We have a horizontal shelf screwed to the foot of an upright plate, and the joint needs bracing. The shelf carries 470 N, centred 65 mm in front of the upright and 82 mm to the side of your piece, or 313 N there with 23 N m of tilt.

Measure from the inner corner, where the shelf's top meets the upright's front. M8 screws come up through the shelf at 35 and 110 mm from the corner, and through the upright at 35 and 105 mm above it. All reach 13.5 mm into your piece, on its mid-plane.

The shelf is 130 mm deep and the upright rises 163 mm above it. Two columns of sunk screw heads in the upright leave a strip 24 mm wide, and they must stay reachable. Weight counts, since the assembly slides. Quantity: 300 a year.

At worst the load tips the shelf with 313 N x 65 mm + 23 N m = 43 N m. Taken at the upper screw, 105 mm up, that is about 410 N, so any M8 holds it. What the piece really adds is stiffness.

I use 20 mm 6061 plate. It fits the 24 mm strip with 2 mm on each side, and leaves 6 mm of metal on both sides of the M8 threads in its edges. These are 16 mm deep, a little more than the screws reach.

The shape follows the bending, which is greatest at the upright. It is 138 mm high there and slopes down to 35 mm at the front of the shelf, so little metal is carried where it does no work. Above the front screw there is still about 50 mm of height. The outline and both edges are milled square to each other, because they set the angle between shelf and upright. Anodised.

The model, in build123d:

```python
"""Gusset. The inner corner is at x = 65, y = 0; x runs back towards the upright, y runs up it, and the mid-plane is at z = -10."""

from build123d import *

PITCH = {3: 0.5, 4: 0.7, 5: 0.8, 6: 1, 8: 1.25, 10: 1.25}
EDGE = 0.8
PLATE_T, PLATE_W = 20, 130
CARRIAGE_Y = PLATE_W / 2
GUSSET_H, GUSSET_NOSE, GUSSET_TOP = 138, 35, 8
GUSSET_SCREW_YS = (-45, 30)
GUSSET_SCREW_HS = (35, 105)
FRAME_THREAD = 16
DOWN = (Align.CENTER, Align.CENTER, Align.MAX)


def tap_drill(size, depth):
    """Diameter and depth of the drilled hole under a blind thread."""
    return round(size - PITCH[size], 1), depth + 2 * PITCH[size]


def tapped_hole(size, depth):
    core, deep = tap_drill(size, depth)
    Cylinder(size / 2, depth, align=DOWN, mode=Mode.SUBTRACT)
    Cylinder(core / 2, deep, align=DOWN, mode=Mode.SUBTRACT)


def rims(part):
    """The edges of the lowest and the highest face."""
    faces = part.faces().filter_by(Plane.XY).sort_by(Axis.Z)
    return faces[0].edges() + faces[-1].edges()


def gusset_outline():
    with BuildSketch() as outline:
        Polygon((-CARRIAGE_Y, 0), (CARRIAGE_Y, 0), (CARRIAGE_Y, GUSSET_H), (CARRIAGE_Y - GUSSET_TOP, GUSSET_H), (-CARRIAGE_Y, GUSSET_NOSE), align=None)
    return outline.sketch


with BuildPart() as gusset:
    extrude(gusset_outline(), -PLATE_T)
    chamfer(rims(gusset), EDGE)
    with Locations([Location((y, 0, -PLATE_T / 2), (90, 0, 0)) for y in GUSSET_SCREW_YS]):
        tapped_hole(8, FRAME_THREAD)
    with Locations([Location((CARRIAGE_Y, h, -PLATE_T / 2), (0, 90, 0)) for h in GUSSET_SCREW_HS]):
        tapped_hole(8, FRAME_THREAD)

result = gusset.part
```
